Small cupboards under the steps of a children's bed have inset doors on self-closing hinges. Something on the side away from the hinges must stop each door flush with the step.

Datum: the side panel's face, the closed door's inner face, and the door's mid-height.
- The door is 200 high. Its free edge lies 12 from the panel; on the lowest cupboard, 16.
- The panel is 15 mm MDF. Screws may enter it 12 at most.
- The cupboard's floor is 102 below mid-height and the step's underside 121.5 above.
- Fingers open the door over its top edge.
- It must stand slamming by children, and leave the cupboard usable.
- 6,000 a year.

A strip of planed pine screwed to the side panel does this with no moving parts. It stands 25 out from the panel, so the door laps it by 13 mm, and by 9 on the lowest cupboard. A strip 15 wide would miss that lowest door altogether.

It is 170 long, centred on the door. This spreads a slam over most of the edge, yet ends 15 below the door's top, where the fingers come over. The 21 mm depth gives the screws wood on both sides and takes little room from the cupboard.

Three countersunk 4 x 35 screws, 50 apart, pass through the 25 mm and enter the panel by 10, within the 12 allowed. Their heads lie flush, so nothing catches on toys.

The strip is cut to length, drilled in a jig and lacquered, with its long edges rounded to 2 mm.

CAD program (CadQuery, mm):

```python
"""Door cleat. The door shuts against it.

The origin is the strip's middle, with z up: the side panel's face is x = -12.5,
the closed door's inner face y = -10.5 and the door's mid-height z = 0.
"""

import cadquery as cq

BOARD = 21
EASE = 2
CLEAT_W, CLEAT_L, CLEAT_SCREWS = 25, 170, (-50, 0, 50)
CLEAR_4 = 4.5
SINK_4 = 8


def planed(x, y, z):
    """A pine board with its four long edges eased."""
    return cq.Workplane("XY").box(x, y, z).edges("|Z").fillet(EASE)


cleat = (
    planed(CLEAT_W, BOARD, CLEAT_L)
    .faces(">X")
    .workplane(origin=(0, 0, 0))
    .pushPoints([(0, z) for z in CLEAT_SCREWS])
    .cskHole(CLEAR_4, SINK_4, 90)
)

result = cleat
```
